Two parallel rods guide the height-adjustable cutter of a robotic mower. You design the rod; both are the same, 90 mm apart.

Datum is the top of its seat in the plastic chassis, up positive. The seat is a blind hole reamed to 7.95 mm, with its floor at −12. A 1.5 mm steel bridge crosses overhead with its underside at +100 and a 4.5 mm hole on the rod's axis. An M4 × 8 screw through it must tie the rod down. The cutter slides between datum and bridge on two reamed 8.1 mm plastic guides that span 36 mm.

The cutter weighs up to 2 kg, 73 mm to one side of the rods. If the mower drives against a stump, its wheels spin at about 80 N, which acts 125 mm below the middle of the guides. Both rods share these loads. The air is damp at times, and no grease is allowed. 20,000 a year.

From the stump each rod gets 40 N. Taken about the lower guide, that is 40 × (125 − 18) = 4.3 Nm, and the cutter's weight adds 0.7 at worst. In an 8 mm rod, 5 Nm makes 100 MPa, even if the bridge gave no help. Stainless 303 yields at about 240 MPa, does not rust in damp air, and cuts cleanly.

Ground bar is already 8 mm, smooth and true, so the sliding surface needs no further work: 0.1 mm of play in the guides, and a press fit in the 7.95 mm seat. The rest is turning: cut to 111 mm, face, and chamfer both ends by 0.5 mm so that the rod enters seat and guides without scraping.

The foot sits 11 mm deep and is knurled to grip the plastic. It stops 1 mm above the seat's floor, so the press can set the top level with the bridge. The top is tapped M4, 9 mm deep; the screw uses 6.5.

CAD program (build123d, mm):

```python
"""Guide rod. Its knurled foot is pressed into the chassis until its top stands at the height of the bridge.

The rod is drawn upward from its foot at z = 0, so the datum, the top of the seat, lies at z = 11.
ROD_Z holds the heights of its ends in the mower, where the datum lies at 128. The knurl is not drawn.
"""

import math
from build123d import *

def tan(degrees):
    return math.tan(math.radians(degrees))


ROD_D = 8
ROD_Z = (117, 228)
ROD_THREAD = 9


def post(at, d, z0, z1, draft=0):
    """A round boss or hole of diameter d at z0 that narrows toward z1; a negative draft widens it."""
    base, length = Plane((at[0], at[1], z0), x_dir=(1, 0, 0), z_dir=(0, 0, z1 - z0)), abs(z1 - z0)
    return Solid.make_cone(d / 2, d / 2 - length * tan(draft), length, base) if draft else Solid.make_cylinder(d / 2, length, base)


def take(*bodies):
    """Cuts the bodies out of the piece that is being built."""
    add(list(bodies), clean=False, mode=Mode.SUBTRACT)


length = ROD_Z[1] - ROD_Z[0]
with BuildPart() as rod:
    Cylinder(ROD_D / 2, length, align=(Align.CENTER, Align.CENTER, Align.MIN))
    chamfer(rod.edges().filter_by(GeomType.CIRCLE), 0.5)
    take(post((0, 0), 4, length, length - ROD_THREAD), post((0, 0), 3.3, length, length - ROD_THREAD - 3))  # tapped M4

result = rod.part
```
